A push rod passes through the floor of a button housing into an electrical enclosure. This part keeps water from following it. Heights are from that floor, on the rod's axis.

- Rod: 4.16 to 4.28 diameter where it can be sealed, sliding 5.5 at each press.
- Around the rod's bore stands a ring, 7.6 diameter and 1.5 high.
- The button's return spring, 15 outside and 13.2 inside, stands on this part, 1.0 above the floor. It presses with about 5 N at rest and 7.5 N when pushed.
- The pressed button comes down around and above it, leaving a space 18.8 wide and 7 high on the axis.
- It must not hold the button back noticeably.
- IP65, -5 to 40 °C.
- 40,000 a year.

Two leaks need closing: the fixed one at the floor and the sliding one at the rod. One silicone moulding does both, and silicone stays supple in the cold.

At the floor, a 7.1 mm bore is stretched over the 7.6 mm ring. A flange 17 mm across and 1 mm thick spreads under the spring, which clamps it down without any other fixing. The flange still clears the 18.8 mm space inside the pressed cap.

Above the ring the sleeve necks in to a lip with a 3.9 mm bore, 1.6 mm long. It is stretched by 0.13 to 0.19 mm a side on the rod, enough to wipe it with little drag. The whole boot is 5 mm high, so the pressed button stays 2 mm clear of it.

The model, in FreeCAD:

```python
"""Rod boot. Stretched over the rod and the bezel's collar; the button's spring stands on its flange."""

import FreeCAD as App
import Part
from FreeCAD import Vector

ROD_D = 4.4
BOOT_T, BOOT_H, BOOT_SEAT, BOOT_STRETCH = 1, 5, 7.6, 0.25


def turned(*profile):
    points = [Vector(x, 0, z) for x, z in profile]
    face = Part.Face(Part.makePolygon(points + [points[0]]))
    return face.revolve(Vector(0, 0, 0), Vector(0, 0, 1), 360)


lip, seat = ROD_D / 2 - BOOT_STRETCH, BOOT_SEAT / 2 - BOOT_STRETCH

result = turned((seat, 0), (8.5, 0), (8.5, BOOT_T), (seat + BOOT_T, BOOT_T), (seat + BOOT_T, 2.2), (lip + BOOT_T, 3.8), (lip + BOOT_T, BOOT_H),
                (lip, BOOT_H), (lip, 3.4), (seat, 1.8))
Part.show(result)
```
